A disc thyristor in a 4000 A switch gives 1 kW to each of its two faces. This part cools one face, 100 mm across, to within about 50 K of the air. It also passes the 90 kN clamping force and 4000 / √2 = 2830 A to a copper bar.

Measured from the disc's face and axis, in mm:

- A 3 x 8 spring pin centres the disc, whose bore is 3.5 wide and 2 deep.
- Two clamp bolts in 22 mm sleeves run parallel to the axis, 95 above and below it.
- A 12 thick laminate duct wall has its inner face at 160 and an upright slot 40.4 wide. It may sit 0.9 nearer, and must take no clamping force.
- The copper bar, 120 wide, lies flat at 172.
- Barriers stand 97 to each side. The next disc, with its own sink, is 260 above or below.

Air at up to 40 °C blows upward at about 9 m/s. Yearly need: 480.

Heat, current and force all leave the disc by the same way, so the sink is built round a solid spine. It narrows from 100 mm at the disc to 40 mm, which fits the wall's slot. There the section is 40 x 250 less two bolt holes, 9200 mm², and the clamp gives a mean of 90,000 / 9200 = 10 MPa.

Sixteen fins at 9 mm pitch stand across the spine and run upright with the air. They offer about 16 x 2 x 120 x 250 mm = 0.96 m². I estimate 0.048 K/W, a rise of 48 K, still to be tested. The fins thin from 3.5 to 2 mm, as less heat flows near the tip.

The section is constant, and 480 pieces of 250 mm make 120 m a year, so it is extruded in 6063. Seat and spine end are then faced and nickel plated, because aluminium's oxide would hinder the current.

The shoulder beside the spine stops 2 mm short of the wall, more than the wall's 0.9 mm error. A hole 6.7 mm deep leaves the pin 1.3 mm proud.

The part in FreeCAD (millimetres):

```python
"""Front heat sink."""

import math
import FreeCAD as App
import Part
from FreeCAD import Vector

DISC_POLE = 100
DISC_PIN_D, DISC_PIN_L, DISC_PIN_PROUD = 3, 8, 1.3
SINK_W = 190
SINK_BASE = 12
SINK_L = 250
FIN_T, FIN_TAPER, FIN_PITCH, FIN_COUNT = 3.5, 0.75, 9, 16  # at the root; what each flank loses toward the tip
FIN_ROOT_R, FIN_TIP_R = 2.5, 0.8
SPINE_W, SHOULDER_W, SHOULDER_H = 40, 60, 2
PLATE_T = 12
SINK_SHOULDER = SINK_BASE + FIN_COUNT * FIN_PITCH + SHOULDER_H
SHOULDER_GAP = 2  # to the duct's walls, which lie on the pole bars and may be 0.9 over their size: the clamps' force passes through the spines alone
SINK_H = SINK_SHOULDER + SHOULDER_GAP + PLATE_T
TIE_ZS = (-95, 95)
TIE_HOLE = 22.5


def fin_roots():
    """Half widths of the spine, which tapers from the disc's pole to the bar."""
    return [(DISC_POLE + (SPINE_W - DISC_POLE) * k / (FIN_COUNT - 1)) / 2 for k in range(FIN_COUNT)]


def sink_section():
    """An extrusion with the disc's seat on y = 0; the spine carries heat to the fins, and clamp force and current to the bar. 0.048 K/W a seat at 9 m/s."""
    half = [(SINK_W / 2, 0), (SINK_W / 2, SINK_BASE)]
    for k, root in enumerate(fin_roots()):
        y = SINK_BASE + (k + 1) * FIN_PITCH
        half += [(root, y - FIN_PITCH), (root, y - FIN_T), (SINK_W / 2, y - FIN_T + FIN_TAPER), (SINK_W / 2, y - FIN_TAPER)]
    half += [(SHOULDER_W / 2, SINK_SHOULDER - SHOULDER_H), (SHOULDER_W / 2, SINK_SHOULDER), (SPINE_W / 2, SINK_SHOULDER), (SPINE_W / 2, SINK_H)]
    return half + [(-x, y) for x, y in half[::-1]]


def finned_edges(shape, xs):
    """The edges along the fins whose distance from the middle is one of xs."""
    low, high = SINK_BASE - 1e-4, SINK_SHOULDER - SHOULDER_H - FIN_TAPER / 2
    return [
        e for e in shape.Edges
        if math.isclose(e.Length, SINK_L, abs_tol=1e-4)
        and low < e.CenterOfMass.y < high
        and any(math.isclose(abs(e.CenterOfMass.x), x, abs_tol=1e-4) for x in xs)
    ]


points = [Vector(x, y, -SINK_L / 2) for x, y in sink_section()]
sink = Part.Face(Part.makePolygon(points + points[:1])).extrude(Vector(0, 0, SINK_L))

for xs, r in ((fin_roots(), FIN_ROOT_R), ([SINK_W / 2], FIN_TIP_R)):
    sink = sink.makeFillet(r, finned_edges(sink, xs))

holes = [Part.makeCylinder(TIE_HOLE / 2, SINK_H, Vector(0, 0, z), Vector(0, 1, 0)) for z in TIE_ZS]
holes.append(Part.makeCylinder(DISC_PIN_D / 2, DISC_PIN_L - DISC_PIN_PROUD, Vector(0, 0, 0), Vector(0, 1, 0)))
for hole in holes:
    sink = sink.cut(hole)

result = sink
Part.show(result)
```
